This is the body of a small needle valve between a CO2 regulator and its hose. The flow runs straight through; the needle enters from the side. Depths are from the flat where the needle's gland sits.

- Inlet end: an R1/4 stud for a 7.3 mm long thread in a 16 mm hexagon.
- Outlet end: an M10 x 1 male thread, on which a nut clamps a barb against the end face. An O-ring of 4 x 1 mm seals there.
- The gland has an M10 x 1 stud reaching 8 mm deep, and an O-ring of 8.5 x 1 mm under its hexagon.
- Closed, the needle's cone is 4 mm wide at 11.4 mm depth and 1 mm wide at 15.5 mm. It has a 7.2 mm collar just above, and backs out by 1.5 mm.
- Open, the valve passes 50 L/min of free gas at 3 bar. Pressure can reach 9 bar.
- It is visible, and a spanner holds it. 20,000 a year.

Gas has to reach the needle's seat from below and leave above it, and every passage must be drilled from outside. I use 19 mm brass hexagon bar, turned at both ends, cross-drilled and chromed.

From the flat, a 9 mm hole, tapped M10 x 1, forms the needle's chamber. A 3 mm drilling goes on from its floor, and its edge is the seat. Backing out 1.5 mm opens 4.1 mm² there.

The feed has to meet that drilling 6.3 mm off the block's axis. A straight hole so far out would break through the stud's thread. So the 2.8 mm feed starts near the middle of the stud's tip and slants by 10°. Its thinnest wall, at the thread relief, is about 1.1 mm.

A straight 2.5 mm hole leads from the chamber to the outlet. Seat, feed and exit in series pass about 80 L/min. Shallow recesses at the flat and the outlet face hold the two O-rings.

The part in CadQuery (millimetres):

```python
"""Valve block. z runs along its axis toward the outlet, from the hexagon's inlet end; the gland's flat is at y = 9.5."""

from math import cos, radians, tan
import cadquery as cq

PIPE_QUARTER = (13.16, 1.337)  # R1/4 of ISO 7-1, which seals in the thread and can be turned until the needle faces forward
PIPE_TAPER, GAUGE_LENGTH = 1 / 16, {PIPE_QUARTER: 6}  # a stud has its nominal diameter this far from its tip
GLAND_THREAD = BARB_THREAD = (10, 1)  # block and nut have room for five and a half turns, under 30 MPa in shear
CORE = {GLAND_THREAD: 9}  # core holes
POINT = tan(radians(31))  # height of a drill's point over its radius
BREAK = 0.3
BARB_RING = (4, 1)
RING_GAP = 0.8  # room for a 1 mm cord: 20% squeeze
ADAPTER_AT = 30.5
ADAPTER_L = 11.5
ADAPTER_GRIP = 7.3
BLOCK_AT, BLOCK_AF, BLOCK_L, BLOCK_NECK, TAIL_NECK = 50.5, 19, 28.5, (14.5, 5), (12, 2)
VALVE_Z = 12.5  # the needle's axis along the block
VALVE_TAP, VALVE_DRILL, VALVE_SEAT, FEED_D, FEED_SLOPE, FEED_Y, EXIT_D = 9.5, 11, 3, 2.8, 10, -6.3, 2.5
GLAND_RECESS, GLAND_LEAD = (10.2, 1.6), 0.3  # in the block, for the gland's O-ring
BARB_NUT_AT = 83
BARB_NUT_L = 10
BARB_NUT_FLANGE = 1.5
BARB_COLLAR = (8.8, 2.3)
TAIL_RECESS = (BARB_RING[0] + 2 * BARB_RING[1], RING_GAP)
BARB_AT = BARB_NUT_AT + BARB_NUT_L - BARB_NUT_FLANGE
TAIL_AT = BARB_AT - BARB_COLLAR[1]
BLOCK_START, BLOCK_END = ADAPTER_AT + ADAPTER_L - ADAPTER_GRIP - BLOCK_AT, TAIL_AT - BLOCK_AT


def turned(*outline):
    """A solid about Z from (diameter, z) corners, closed along the axis."""
    corners = [(0, outline[0][1]), *outline, (0, outline[-1][1])]
    points = [(d / 2, z) for d, z in dict.fromkeys(corners)]
    return cq.Workplane("XZ").polyline(points).close().revolve(360, (0, 0, 0), (0, 1, 0))


def hexagon(flats, low, high):
    """A length of hexagon bar with both ends chamfered at 30 degrees."""
    corners = flats * 1.2
    drop = (corners - flats + BREAK) / 2 * tan(radians(30))
    bar = cq.Workplane("XY").workplane(offset=low).polygon(6, flats / cos(radians(30))).extrude(high - low)
    return bar.intersect(turned((flats - BREAK, low), (corners, low + drop), (corners, high - drop), (flats - BREAK, high)))


def thread_d(thread, along):
    """A male thread's diameter this far from its tip."""
    return thread[0] + (PIPE_TAPER * (along - GAUGE_LENGTH[thread]) if thread in GAUGE_LENGTH else 0)


def stud(thread, tip, shoulder):
    """Outline of a male thread from its chamfered tip to the relief at its shoulder."""
    pitch, length = thread[1], abs(shoulder - tip)
    ramp, end = 0.7 * pitch, length - 1.1 * max(pitch, 1)
    first, last = thread_d(thread, ramp), thread_d(thread, end - ramp)
    corners = [(first - 2 * ramp, 0), (first, ramp), (last, end - ramp), (last - 2 * ramp, end), (last - 2 * ramp, length)]
    return [(d, tip + along if shoulder > tip else tip - along) for d, along in corners]


def drilled(d, depth):
    """A drilled hole from z = 0 downward."""
    return turned((d, 1), (d, -depth), (0, -depth - d / 2 * POINT))


def tapped(thread, depth, drill):
    return drilled(CORE[thread], drill).union(turned((thread[0], 1), (thread[0], -depth)))


def countersink(d, lead):
    return turned((d + 2 * lead + 2, 1), (d, -lead))


def at_valve(tool):
    """Places a tool on the needle's axis, at the front flat."""
    return tool.rotate((0, 0, 0), (1, 0, 0), -90).translate((0, BLOCK_AF / 2, VALVE_Z))


EXIT_END = VALVE_Z + 2
FEED_L = (VALVE_Z - BLOCK_START) / cos(radians(FEED_SLOPE))

# slanted drilling to under the seat
feed = (
    drilled(FEED_D, FEED_L + 1)
    .translate((0, 0, FEED_L))
    .rotate((0, 0, 0), (1, 0, 0), 180 + FEED_SLOPE)
    .translate((0, FEED_Y, VALVE_Z))
)

(neck_d, neck_l), tail = BLOCK_NECK, BLOCK_L + TAIL_NECK[1]
block = (
    turned(*stud(PIPE_QUARTER, BLOCK_START, -neck_l), (neck_d - 1, -neck_l), (neck_d, 0.5 - neck_l), (neck_d, -1), (neck_d + 2, 0))
    .union(hexagon(BLOCK_AF, 0, BLOCK_L))
    .union(turned(*stud(BARB_THREAD, BLOCK_END, tail), (TAIL_NECK[0], tail), (TAIL_NECK[0], BLOCK_L)))
)

# Needle chamber, seat, gas passages and room for two O-rings
block = (
    block.cut(at_valve(tapped(GLAND_THREAD, VALVE_TAP, VALVE_DRILL)))
    .cut(at_valve(drilled(*GLAND_RECESS)))
    .cut(at_valve(countersink(GLAND_RECESS[0], GLAND_LEAD)))
    .cut(at_valve(drilled(VALVE_SEAT, BLOCK_AF / 2 - FEED_Y)))
    .cut(feed)
    .cut(drilled(EXIT_D, BLOCK_END - EXIT_END).translate((0, 0, BLOCK_END)))
    .cut(cq.Workplane("XY", origin=(0, 0, BLOCK_END)).circle(TAIL_RECESS[0] / 2).extrude(-TAIL_RECESS[1]))
)

result = block
```
